- Guides a lift's carriage on an upright, hardened 20 mm rod, and stops it at both ends of travel.
- Datum: the carriage's underside in its reference position, heights upward.
- Carriage: 12 mm aluminium with a 32 mm bore and four 5.5 mm holes on a 43 mm circle.
- A fixed beam stands at +39 mm. The carriage must stop after rising 17 mm.
- A fixed tube, 32 mm across, ends at -75 mm. The carriage must stop after sinking 37 mm.
- A neighbouring part below the carriage leaves a radius of 31 mm.
- Side load about 200 N at 12 mm/s. Up to 1.5 kN on an end if the lift runs into its stop.
- Dusty; greased monthly from the side through an M6 nipple.
- 800 a year.

The stops settle the length. The top must reach 39 - 17 = 22 mm above the carriage's underside, and the bottom 75 - 37 = 38 mm below it. That makes 60 mm, three times the rod's diameter, which guides well, and no separate stop is needed on the carriage.

Greased phosphor bronze suits slow travel in dust. Over about 55 mm of bore, 200 N presses with only 0.2 MPa. Bore, groove, pilot and flange face are turned in one chucking, so the sleeve stands square to the carriage.

The bore is 20.06 mm. The pilot is 31.94 mm across. The flange, 54 mm across and 12 mm thick, lies under the carriage and has M5 threads for screws from above. It is thick enough to take the nipple in its edge. A 3 mm hole leads from there to a groove round the bore.

CAD program (CadQuery, mm):

```python
"""Guide sleeve."""

import math
import cadquery as cq


def ring(count, circle, start=0):
    """Even places on a bolt circle of that diameter."""
    return [(circle / 2 * math.cos(a), circle / 2 * math.sin(a)) for a in (math.radians(start + 360 * k / count) for k in range(count))]


PITCH = {3: 0.5, 4: 0.7, 5: 0.8, 6: 1, 8: 1.25, 10: 1.5, 12: 1.75}
LEAD_IN = 0.5
PILOT_PLAY = 0.06
DECK_Z = 294
RISE = 15
OVERRUN = 2
CARRIAGE_Z = 243
BUSH_D = 32
BUSH_FLANGE = 54
BUSH_FLANGE_T = 12
BUSH_SCREWS = ring(4, 43, 45)
SLEEVE_DROP = 38
NIPPLE = 6
NIPPLE_TAP = 7
GREASE_HOLE = 3
GREASE_GROOVE = (22, 3)
GUIDE_D = 20
GUIDE_PLAY = 0.06
BEAM_T = 12
BEAM_Z = DECK_Z - BEAM_T


def bush_section(bore, drop, rise, play, mouth=1):
    r = (BUSH_D - play) / 2
    return [
        (bore / 2, -drop + mouth),
        (bore / 2 + mouth, -drop),
        (BUSH_D / 2 - LEAD_IN, -drop),
        (BUSH_D / 2, -drop + LEAD_IN),
        (BUSH_D / 2, -BUSH_FLANGE_T),
        (BUSH_FLANGE / 2 - LEAD_IN, -BUSH_FLANGE_T),
        (BUSH_FLANGE / 2, -BUSH_FLANGE_T + LEAD_IN),
        (BUSH_FLANGE / 2, -LEAD_IN),
        (BUSH_FLANGE / 2 - LEAD_IN, 0),
        (r, 0),
        (r, rise - 1),
        (r - 1, rise),
        (bore / 2 + mouth, rise),
        (bore / 2, rise - mouth),
    ]


GUIDE_SLEEVE = bush_section(GUIDE_D + GUIDE_PLAY, SLEEVE_DROP, BEAM_Z - CARRIAGE_Z - RISE - OVERRUN, PILOT_PLAY)


def level(z):
    return cq.Plane((0, 0, z), (1, 0, 0), (0, 0, 1))


def holes(plane, spots, d, depth):
    return (
        cq.Workplane(plane)
        .workplane(offset=-depth)
        .pushPoints(spots)
        .cylinder(depth, d / 2, centered=(True, True, False), combine=False)
    )


NIPPLE_FACE = cq.Plane((BUSH_FLANGE / 2, 0, -BUSH_FLANGE_T / 2), (0, 0, 1), (1, 0, 0))

result = (
    cq.Workplane("XZ")
    .polyline(GUIDE_SLEEVE)
    .close()
    .revolve(360, (0, 0, 0), (0, 1, 0))
    .cut(holes(level((GREASE_GROOVE[1] - BUSH_FLANGE_T) / 2), [(0, 0)], *GREASE_GROOVE))
    .cut(holes(level(0), BUSH_SCREWS, 5, BUSH_FLANGE_T))
    .cut(holes(NIPPLE_FACE, [(0, 0)], NIPPLE, NIPPLE_TAP))
    .cut(holes(NIPPLE_FACE, [(0, 0)], NIPPLE - PITCH[NIPPLE], NIPPLE_TAP + 3 * PITCH[NIPPLE]))
    .cut(holes(NIPPLE_FACE, [(0, 0)], GREASE_HOLE, BUSH_FLANGE / 2))
)
```
